This part hangs a worm gearmotor off the end of a pallet feeder's frame: with the output axis as origin, a 50 mm square tube ends 70 mm to the left at the same height, the part is welded to its side face, and a wheel track 3 to 23 mm in front of that face keeps everything above +25 mm closed up to that same end. The gearmotor bolts to the plane of that face from behind, with four M8 threads at 60 x 60 mm round a 30 mm shaft, while the chain runs 55 mm in front of the plane, on a sprocket 116 mm across the chain, and pulls left with up to 2,000 N. A chain guard needs two M6 fixings beyond the sprocket; 40 are needed a year.

The chain pulls beside the part, so it bends it sideways, and thickness counts. I take 10 mm S235 plate, laser-cut and tapped.

A tongue 44 mm high at its end overlaps the tube by 100 mm and leaves a ledge for the weld. Its upper edge stays at +22 mm, under the wheel track, and steps up only past the track's end. Downward there is room, so the lower edge slopes from -22 to -55 mm. This makes the plate 74 mm high where it leaves the tube. There 2,000 N on a 50 mm arm gives 100 N m and 81 MPa.

Round the axis the plate is 110 mm high, with a 46 mm hole for the shaft and four 9 mm holes for the gearmotor's screws. The guard's M6 threads lie at X = 72 and 30 mm above and below the axis. That is a radius of 78 mm, 20 mm outside the chain.

The part in OpenSCAD (millimetres):

```openscad
// Feed motor plate.

$fn = 96;

PLATE_T = 10;
WORM_50 = [50, 60, 85, 60, 95];
GUARD_OVER = 85;
FEED_GUARD_SCREWS = [for (s = [-1, 1]) [s * 30, 72]];

function grid(dx, dy) = [for (i = [-1, 1], j = [-1, 1]) [i * dx / 2, j * dy / 2]];

function unit(v) = v / norm(v);

// The arc of radius r that rounds corner p between its neighbours a and b.
function arc(a, p, b, r) =
    let (
        u = unit(a - p),
        v = unit(b - p),
        half = acos(u * v) / 2,
        centre = p + unit(u + v) * r / sin(half),
        start = p + u * r / tan(half) - centre,
        from = atan2(start[1], start[0]),
        turn = 180 - 2 * half,
        sweep = cross(-u, v) > 0 ? turn : -turn,
        steps = ceil($fn * turn / 360)
    )
    [for (i = [0 : steps]) centre + r * [cos(from + sweep * i / steps), sin(from + sweep * i / steps)]];

module circles(d, centres) {
    for (c = centres) translate(c) circle(d = d);
}

// A polygon. A corner's third number is its radius.
module outline(corners) {
    n = len(corners);
    xy = [for (c = corners) [c[0], c[1]]];
    polygon([
        for (i = [0 : n - 1])
            each len(corners[i]) > 2
                ? arc(xy[(i + n - 1) % n], xy[i], xy[(i + 1) % n], corners[i][2])
                : [xy[i]]
    ]);
}

linear_extrude(PLATE_T)
    difference() {
        outline([
            [-170, -22],
            [-60, -55, 10],
            [GUARD_OVER, -55, 12],
            [GUARD_OVER, 55, 12],
            [-55, 55, 12],
            [-62, 22, 8],
            [-170, 22]
        ]);
        circles(6, [for (s = FEED_GUARD_SCREWS) [s[1], s[0]]]);  // M6
        circles(46, [[0, 0]]);
        circles(9, grid(WORM_50[3], WORM_50[3]));
    }
```
